A 5.96 mm carbon drive shaft turns at 3,800 rpm in bearings with an 8 mm bore. Please design the piece that fills the gap at the two intermediate bearings.

The bearing is 8 x 16 x 5. Its inner ring is 10.6 mm outside, and the standing outer ring begins at 11 mm. Measured from the bearing's open face, there is free space outward; inward there are 2 mm beyond the bearing, inside a 13 mm hole.

The shaft is threaded through after the bearings are in place, and must come out again for repair without pulling a bearing. It must not creep along in service. The load is light and radial, as the gear forces are taken elsewhere. We need two a year.

The sleeve stays in the bearing and the shaft slides through it, so the two fits differ. Its journal is 8.008 mm for a press into the inner ring. The 6 mm bore leaves 0.04 mm on the diameter, or 0.02 mm all round the shaft, for retaining compound, which holds it in service and lets go when warmed.

I turn it from 7075-T6, since the wall under the ring is only 1 mm and has to bear the press fit. All diameters are concentric and can be cut in one setting.

A flange 10 mm across and 3 mm long stops against the inner ring. It is smaller than the ring's 10.6 mm, so it cannot rub on the standing one. The journal is 6 mm long: it fills the 5 mm bearing and stands out by 1 mm in the free hole. Chamfers of 0.3 mm lead the sleeve into the ring and the shaft into the sleeve.

CAD program (build123d, mm):

```python
"""Shaft sleeve."""

from build123d import *

JOURNAL = 0.008  # goes onto the seat of an inner ring: within k6
SHAFT_D = 6
LEAD = 0.3  # lead-in chamfer
SHAFT_BEARING = (8, 16, 5, 10.6, 11)
SLEEVE_FLANGE, SLEEVE_L = (10, 3), 6
UP = (Align.CENTER, Align.CENTER, Align.MIN)
CUT = Mode.SUBTRACT


def barrel(d, z0, z1, mode=Mode.ADD, at=(0, 0)):
    with Locations((*at, z0)):
        Cylinder(d / 2, z1 - z0, align=UP, mode=mode)


def lead_in(builder, d, z, at=(0, 0), size=LEAD):
    rims = [e for e in builder.edges().filter_by(GeomType.CIRCLE) if abs(e.radius - d / 2) < 1e-3 and (e.arc_center - Vector(*at, z)).length < 1e-3]
    chamfer(rims, size)


def bearing_sleeve(d, length, journal):
    """Pressed into a bearing. The shaft slides through it and is fixed with retainer, which warmth frees again."""
    with BuildPart() as sleeve:
        barrel(d, -length, 0)
        barrel(SHAFT_BEARING[0] + JOURNAL, 0, journal)
        barrel(SHAFT_D, -length, journal, CUT)
        for rim, z in ((SHAFT_BEARING[0] + JOURNAL, journal), (SHAFT_D, journal), (d, -length), (SHAFT_D, -length)):
            lead_in(sleeve, rim, z)
    return sleeve.part


result = bearing_sleeve(*SLEEVE_FLANGE, SLEEVE_L)
```
